A stirring paddle in a sterile throw-away cartridge is driven by a motor in the instrument. Two equal spur gears link them, one on each shaft, and I want one design for both.

The shafts are parallel, 28.45 mm apart. The cartridge's gear arrives sideways, square to the shafts, and must drop into mesh at whatever angle the two happen to stand. Each shaft is 4 mm across with a flat 1.5 mm from its axis. On the paddle this flat is 8 mm long, and a push-on washer, 9.5 mm across and 0.8 mm thick, goes on last. A vent filter stands 17.5 mm from the paddle's axis.

They turn at 60 rpm. The motor is rated 2 W, so it gives 2 / 6.28 = 0.32 N m at full load. The cartridge's gear is sterilised with gamma rays. No grease.

The instruments and a first cartridge for each take 600 a year; further cartridges, tens of thousands, need one apiece.

Tens of thousands a year pay for a mould, and PA6 runs without grease and bears gamma rays. It also takes up moisture and swells, so the mesh needs room.

Module 1 with 28 teeth gives a 28 mm pitch circle. The shafts stand 0.45 mm further apart, which leaves play for swelling and for dropping in. The teeth are 1.4 mm high above the pitch circle instead of 1, and so run out to tips only 0.15 mm wide. Two such points slide off each other into the gaps, where flat tips could land on one another. At 30.8 mm outside, the gear clears the filter by 2 mm.

The full torque puts 0.32 / 0.014 = 23 N on a tooth. At the tip of one tooth, 8 mm wide, this bends the root with about 18 MPa.

The bore is 3.91 mm with a flat, a press fit that can't slip round. The hub is 5 mm high and leaves 3 mm of shaft for the washer. A 2.5 mm web avoids a thick core that would sink.

The model, in FreeCAD:

```python
"""Gear."""

from math import acos, cos, pi, radians, sin, tan
import FreeCAD as App
import Part
from FreeCAD import Vector

MODULE = 1
TEETH = 28
ADDENDUM = 1.4
GEAR_H = 8
HUB_H = 5
Z = Vector(0, 0, 1)
SIDES = (-1, 1)


def bend(before, p, after, r):
    """Start, middle and end of an arc of radius r that rounds the corner p."""
    a, b = (before - p).normalize(), (after - p).normalize()
    half = a.getAngle(b) / 2
    middle = p + (a + b).normalize() * (r / sin(half) - r)
    return p + a * (r / tan(half)), middle, p + b * (r / tan(half))


def flatted(start, end, d=4):
    """A 4 mm shaft with a flat on its +x side."""
    shaft = Part.makeCylinder(d / 2, end - start, Vector(0, 0, start))
    flat = Part.makeBox(3, 6, end - start + 2, Vector(d / 2 - 0.5, -3, start - 1))
    return shaft.cut(flat)


pitch, angle = MODULE * TEETH / 2, radians(20)
base, involute = pitch * cos(angle), lambda a: tan(a) - a
half = lambda r: (pi / 2 - 0.12) / TEETH + involute(angle) - involute(acos(min(base / r, 1)))
radii = [pitch + MODULE * k for k in (-1.5, -0.84, -0.5, 0, 0.7, ADDENDUM)]


def point(k, s, r):
    a = 2 * pi * k / TEETH + s * half(r)
    return Vector(r * cos(a), r * sin(a), 0)


edges = []
for k in range(TEETH):
    for s in SIDES:
        flank_points = [point(k, s, r) for r in radii]
        edges.append(Part.makeLine(*flank_points[:2]))
        edges.append(Part.Arc(*flank_points[1:4]).toShape())
        edges.append(Part.Arc(*flank_points[3:]).toShape())
    edges.append(Part.makeLine(point(k, -1, radii[-1]), point(k, 1, radii[-1])))
    edges.append(Part.makeLine(point(k, 1, radii[0]), point(k + 1, -1, radii[0])))
gear = Part.Face(Part.Wire(Part.sortEdges(edges)[0])).extrude(Z * GEAR_H)

# Recess around the hub
top, axis, hub, inner, outer, rim = [
    Vector(x, 0, z)
    for x, z in ((0, GEAR_H), (0, HUB_H), (4, HUB_H), (4.1, 2.5), (pitch - 3.1, 2.5), (pitch - 3, GEAR_H))
]
bend_in = bend(hub, inner, outer, 0.8)
bend_out = bend(inner, outer, rim, 0.8)
profile = Part.Wire([
    Part.makeLine(top, axis),
    Part.makeLine(axis, hub),
    Part.makeLine(hub, bend_in[0]),
    Part.Arc(*bend_in).toShape(),
    Part.makeLine(bend_in[2], bend_out[0]),
    Part.Arc(*bend_out).toShape(),
    Part.makeLine(bend_out[2], rim),
    Part.makeLine(rim, top),
])
recess = Part.Face(profile).revolve(Vector(0, 0, 0), Z, 360)

result = gear.cut(recess).cut(flatted(0, GEAR_H, 3.91))
Part.show(result)
```
